- In a 60 MHz output transformer, a flat copper strap makes the one primary turn. This part spreads that turn along the height of the secondary winding and keeps leakage flux out of the core's post.
- Datum: the post's axis, at the inner face of the core's lower back.
- Core: post 15 mm in diameter; the upper back begins at 16 mm height.
- Strap: an eye of 18.1 mm, between 1.7 and 2.5 mm height. The strap is open at the front by a 4 mm gap, with a drain on each side of it. The part must join the eye electrically.
- Secondary winding: inner radius 10.5 mm, from 4.5 to 15.25 mm height.
- The amplifier delivers 1,350 W. The core may reach about 100 °C, an estimate to be tested.
- We need 800 a year and want no special tooling.

I use stock copper tube, 18 mm outside with a 1 mm wall, because it fits between post and eye as it comes. It is sawn to 15 mm, slit on a mill and silver plated.

- **Slit:** 4 mm wide, through one wall over the full length, in line with the strap's gap. An unslit tube would be a shorted turn round the post and would bridge the two drains.
- **Length:** 15 mm leaves 1 mm under the core's upper back. It covers the winding's height except for the top 0.25 mm, so nearly the whole secondary faces the primary.
- **Wall:** at 60 MHz the current stays in the outer 8 µm or so. A 1 mm wall therefore stops the leakage field from reaching the post.
- **Fits:** the 16 mm bore clears the post by 0.5 mm a side. The outside leaves 0.05 mm a side in the eye for solder, and 1.5 mm to the winding.

The model, in build123d:

```python
"""Primary sleeve. Soldered in the strap's eye, slit in line. It spreads the turn along the whole secondary and keeps the leakage flux out of the core."""

from build123d import *

ON = (Align.CENTER, Align.CENTER, Align.MIN)
STRAP_SLIT = 4
SLEEVE = (16, 18, 15)  # bore, outside, length


def make_ring(bore, d, height):
    with BuildPart() as ring:
        Cylinder(d / 2, height, align=ON)
        Hole(bore / 2)
    return ring.part


with BuildPart() as sleeve:
    add(make_ring(*SLEEVE))
    Box(STRAP_SLIT, *SLEEVE[1:], align=(Align.CENTER, Align.MAX, Align.MIN), mode=Mode.SUBTRACT)

result = sleeve.part
```
